A removable cover protects the deck of a pod cart and drains charge from anything set down on it. It lies on a steel floor of 620 × 570 mm, bounded by rails that rise 3 mm above the floor, with a weld seam up to 2 mm wide along the foot of the rails. Measured from the floor's centre, three seating pins stand at x ±115, y 40 and at x 0, y −160 mm. Each is a 17 mm hexagon from the floor up to the rails' level and 24 mm across at its widest, just above, and the cover has to lift off over them for washing. It should finish level with the rails and not creep onto the seam. Resistance through it must be under 1e9 ohm, and it is wiped with isopropanol and deionised water. Supply 400 a year.

The rails' 3 mm upstand sets the thickness: a 3 mm sheet finishes flush, with no step at the open edge. Static-dissipative NBR comes in rolls of that gauge and lies flat under its own weight.

The outline is 616 × 566 mm, which leaves 2 mm all round for the seam. The three holes are 26 mm, so they pass over the 24 mm pins with 1 mm a side. At the mat's own level the pins are narrower, a 17 mm hexagon, so they do not stop the mat before it has slid the 2 mm across the seam. Only friction keeps it in place, which is to be tested. There is no glue or clip, and it lifts straight off.

Corners are rounded to 3 mm, which a steel-rule die can follow. Holes and outline are cut in one stroke, so the hole positions repeat from mat to mat.

CAD program (OpenSCAD, mm):

```openscad
// Mat.

$fn = 96;

WIDTH = 680;
DEPTH = 630;
TUBE = 30;
MAT_T = 3;
MAT_GAP = 2;  // clears the weld seam along the rails
MAT_CORNER = 3;
MAT_HOLE = 26;
POD_Y = -40;  // axis of the wafers in the pod, from which the pins are set out
PIN_X = 115;
PIN_DOOR_Y = 80;
PIN_BACK_Y = -120;
INNER_W = WIDTH - 2 * TUBE;
INNER_D = DEPTH - 2 * TUBE;
PINS = [[-PIN_X, POD_Y + PIN_DOOR_Y], [PIN_X, POD_Y + PIN_DOOR_Y], [0, POD_Y + PIN_BACK_Y]];

module rounded_rectangle(size, r) {
    offset(r = r)
        square([size[0] - 2 * r, size[1] - 2 * r], center = true);
}

linear_extrude(height = MAT_T)
    difference() {
        rounded_rectangle([INNER_W - 2 * MAT_GAP, INNER_D - 2 * MAT_GAP], MAT_CORNER);
        for (p = PINS)
            translate(p)
                circle(d = MAT_HOLE);
    }
```
